This piece carries a floor-standing ladler on the foundry floor. Take the column's axis at floor level as datum, x to the right, y to the back.

- Above: a round column, 150 mm outside and 134 inside, on the datum, with four 10 mm gussets reaching out to a radius of 157 mm at 0°, 90°, 180° and 293°. The column must not hold water.
- Below: M16 studs at (135, -160), (135, 160) and (-135, 160).
- A hose duct cuts off the front left. Its edge runs through (-165, -35) and (-54, -190); stay behind it.

The machine weighs 280 kg. Its arm tips it by up to 600 N m in any direction, emergency stops included. The cup hangs over a metre out, so the foot must not flex. The floor is wet at times. We need 300 a year.

A flat piece with an odd corner suits laser-cut S235 plate, which also welds well to the column.

The outline is 330 x 380 mm, so each stud has 30 mm to the nearest edges. The front left corner is cut along a line 10 mm behind the duct. That edge is still 145 mm from the column's axis.

Tipping toward the cut is the worst case. The weight holds 2.75 kN x 0.145 m = 398 N m. The far stud, 348 mm from that edge, takes the rest: 202 / 0.348 = 580 N, little for an M16.

So strength doesn't set the thickness; stiffness does. A foot that gives 0.1 mm over 300 mm moves the machine's top, 1.5 m up, by 0.5 mm. I take 20 mm.

The stud holes are 18 mm. A 60 mm hole in the middle drains the column. The three square corners are cut back by 12 mm.

The part in CadQuery (millimetres):

```python
"""Base plate."""

import cadquery as cq

CLEAR = {3: 3.4, 4: 4.5, 5: 5.5, 6: 6.6, 8: 9, 10: 11, 12: 13.5, 16: 18}
BASE = dict(x=165, y=190, t=20, corner=12, cut=[(-165, -18), (-42, -190)], drain=60, anchors=[(135, -160), (135, 160), (-135, 160)])

plate = (
    cq.Workplane("XY")
    .polyline([(BASE["x"], -BASE["y"]), (BASE["x"], BASE["y"]), (-BASE["x"], BASE["y"]), *BASE["cut"]])
    .close()
    .extrude(BASE["t"])
    .edges("|Z and (>X or >Y)")
    .chamfer(BASE["corner"])
    .faces(">Z")
    .workplane(origin=(0, 0, 0))
    .hole(BASE["drain"])
    .pushPoints(BASE["anchors"])
    .hole(CLEAR[16])
)

result = plate
```
